Between a greased gear stage and its servo motor sits a case part that lets fitters exchange the motor on the machine with hand keys, from whichever side is free. From its front face rearward it meets a 35 mm spigot 2 mm high and four M2.5 screws entering 7.7 mm on a 50 mm circle; a 28 × 7 mm bearing from 3.5 mm, with a 1.2 mm circlip behind; a 27 mm clamp ring turning between 12.5 and 20.5 mm, whose M3 screw lies across the axis at 16.5 mm, 9 mm off centre, its head sweeping a 28.2 mm circle; and at 27 mm the 38 mm square motor face, with a 30 mm pilot 3 mm high and four M3 screws entering 6 mm on a 45 mm circle. It carries 0.95 N m of motor reaction, is hosed down, must stay within 47 mm square, and is needed 5,000 times a year.

The bearing and motor pilot must share one axis, so I turn the part from 42 mm square 6061-T6 bar. A rib of 25 mm bore and a circlip groove hold the bearing. Behind them the bore opens to 30 mm and runs straight out, so that it also centres the motor.

Each of the four sides has an access hole at 16.5 mm, 9 mm off centre, over the clamp screw. It is threaded M6 for 7.1 mm and continues at 5 mm: a key passes, but a sealing plug runs out of thread before it can touch the turning clamp.

The part overhangs the motor by 2 mm a side. A notch 4 mm deep at the rear edge therefore bares 2 mm of the motor's face, enough for a lever when the pilot sticks.

The part in CadQuery (millimetres):

```python
"""Adapter. Its front face is z = 0 and z points to the rear.

Names that end in _Y are stations along the axis from the gearhead's output face, 39 mm ahead of this front face.
"""

import math
import cadquery as cq

LEAD_IN = 0.3  # chamfer on bores, spigots and shaft ends
PITCH = {2: 0.4, 2.5: 0.45, 3: 0.5, 4: 0.7, 6: 1}
BEARINGS = {"6201": (12, 32, 10), "6804": (20, 32, 7), "6902": (15, 28, 7), "698": (8, 19, 6), "696": (6, 15, 5)}  # bore, outside, width
BORE_CLIP_SLOT = 1.3
BORE_GROOVES = {28: 29.4, 32: 33.7}
GEAR_SQUARE, GEAR_CORNER_D = 42, 56.5
ADAPTER_Y = 39
MOTOR_Y = 66
FLANGE_PCD = 50
TIE = 2.5
PLUG_THREAD, PLUG_L, PLUG_SINK, PLUG_MOUTH = 6, 5, 0.6, 7
CLAMP_SCREW_Y, CLAMP_OFFSET = 55.5, 9  # the access holes stand over the clamp screw
NOTCH_W, NOTCH_L, NOTCH_DEPTH, NOTCH_R, NOTCH_UP = 5, 3.5, 4, 1.3, 9  # for prying the motor off: it bares 2 mm of the motor's face
END_PLAY = 0.2
SPIGOT_D, SPIGOT_H = 35, 2  # the neighbour's spigot, which enters the front recess
HUB_D, IN_BEARING_D, IN_BEARING_W = BEARINGS["6902"]
IN_RIB_D, IN_BEARING_Y = 25, 42.5
IN_CLIP_Y = IN_BEARING_Y + IN_BEARING_W
MOTOR_PILOT_D = 30
MOTOR_PCD = 45
MOTOR_SCREW = 3
ADAPTER_L = MOTOR_Y - ADAPTER_Y


def polar(radius, angle):
    return radius * math.cos(math.radians(angle)), radius * math.sin(math.radians(angle))


def circle_of(radius, count, first):
    return [polar(radius, first + 360 * k / count) for k in range(count)]


FLANGE_HOLES = circle_of(FLANGE_PCD / 2, 4, 45)
MOTOR_HOLES = circle_of(MOTOR_PCD / 2, 4, 45)
TAPPED = {2: (4.6, 5.2), 2.5: (9.5, 11.5), 3: (7.5, 9.5)}  # blind holes: depth of thread and of the drilling


def chamfered(profile):
    """A turned outline of (diameter, z) or (diameter, z, chamfer) corners, with the chamfers drawn out."""
    points = []
    for k, (d, z, *size) in enumerate(profile):
        if not size:
            points.append((d, z))
            continue
        for other in (profile[k - 1], profile[(k + 1) % len(profile)]):
            share = size[0] / math.hypot((other[0] - d) / 2, other[1] - z)
            points.append((d + (other[0] - d) * share, z + (other[1] - z) * share))
    return points


def turned(profile):
    points = [(d / 2, z) for d, z in chamfered(profile)]
    return cq.Workplane("XZ").polyline(points).close().revolve(360, (0, 0), (0, 1))


ADAPTER_RECESS_Z, ADAPTER_SEAT_Z, ADAPTER_ROOM_Z = SPIGOT_H + END_PLAY, IN_BEARING_Y - ADAPTER_Y, IN_CLIP_Y + 3.4 - ADAPTER_Y
ADAPTER_RECESS = [(SPIGOT_D, 0, LEAD_IN), (SPIGOT_D, ADAPTER_RECESS_Z), (IN_RIB_D, ADAPTER_RECESS_Z)]
ADAPTER_BORE = [(IN_RIB_D, ADAPTER_SEAT_Z), (IN_BEARING_D, ADAPTER_SEAT_Z), (IN_BEARING_D, ADAPTER_ROOM_Z, LEAD_IN), (MOTOR_PILOT_D, ADAPTER_ROOM_Z), (MOTOR_PILOT_D, ADAPTER_L, LEAD_IN)]
ACCESS_DEPTH = 15
ACCESS_THREAD_L = PLUG_SINK + PLUG_L + 1.5 * PITCH[PLUG_THREAD]  # it ends before a plug can reach the clamp ring

adapter = turned([(GEAR_CORNER_D, ADAPTER_L, LEAD_IN), (GEAR_CORNER_D, 0)] + ADAPTER_RECESS + ADAPTER_BORE)
adapter = adapter.intersect(cq.Workplane("XY").box(GEAR_SQUARE, GEAR_SQUARE, 4 * ADAPTER_L))

clip_groove = (
    cq.Workplane("XY", origin=(0, 0, IN_CLIP_Y - ADAPTER_Y))
    .circle(BORE_GROOVES[IN_BEARING_D] / 2)
    .extrude(BORE_CLIP_SLOT)
)
adapter = adapter.cut(clip_groove)

flange_holes = cq.Workplane("XY").pushPoints(FLANGE_HOLES)
adapter = adapter.cut(flange_holes.circle(TIE / 2).extrude(TAPPED[TIE][0], combine=False))
adapter = adapter.cut(flange_holes.circle((TIE - PITCH[TIE]) / 2).extrude(TAPPED[TIE][1], combine=False))

for diameter, depth in zip((MOTOR_SCREW, MOTOR_SCREW - PITCH[MOTOR_SCREW]), TAPPED[MOTOR_SCREW]):
    motor_holes = (
        cq.Workplane("XY", origin=(0, 0, ADAPTER_L))
        .pushPoints(MOTOR_HOLES)
        .circle(diameter / 2)
        .extrude(-depth)
    )
    adapter = adapter.cut(motor_holes)

thread_r, drill_r, mouth_r = PLUG_THREAD / 2, (PLUG_THREAD - PITCH[PLUG_THREAD]) / 2, PLUG_MOUTH / 2
access_hole = (
    cq.Workplane("XY", origin=(CLAMP_OFFSET, GEAR_SQUARE / 2, CLAMP_SCREW_Y - ADAPTER_Y))
    .polyline([
        (0, 0),
        (mouth_r, 0),
        (thread_r, thread_r - mouth_r),
        (thread_r, -ACCESS_THREAD_L),
        (drill_r, -ACCESS_THREAD_L),
        (drill_r, -ACCESS_DEPTH),
        (0, -ACCESS_DEPTH),
    ])
    .close()
    .revolve(360, (0, 0), (0, 1))
)
for k in range(4):
    adapter = adapter.cut(access_hole.rotate((0, 0, 0), (0, 0, 1), 90 * k))

notch = (
    cq.Workplane("XY", origin=(GEAR_SQUARE / 2, NOTCH_UP, ADAPTER_L))
    .rect(2 * NOTCH_DEPTH, NOTCH_W)
    .extrude(-NOTCH_L)
    .edges("|Z")
    .fillet(NOTCH_R)
)
adapter = adapter.cut(notch)

result = adapter
```
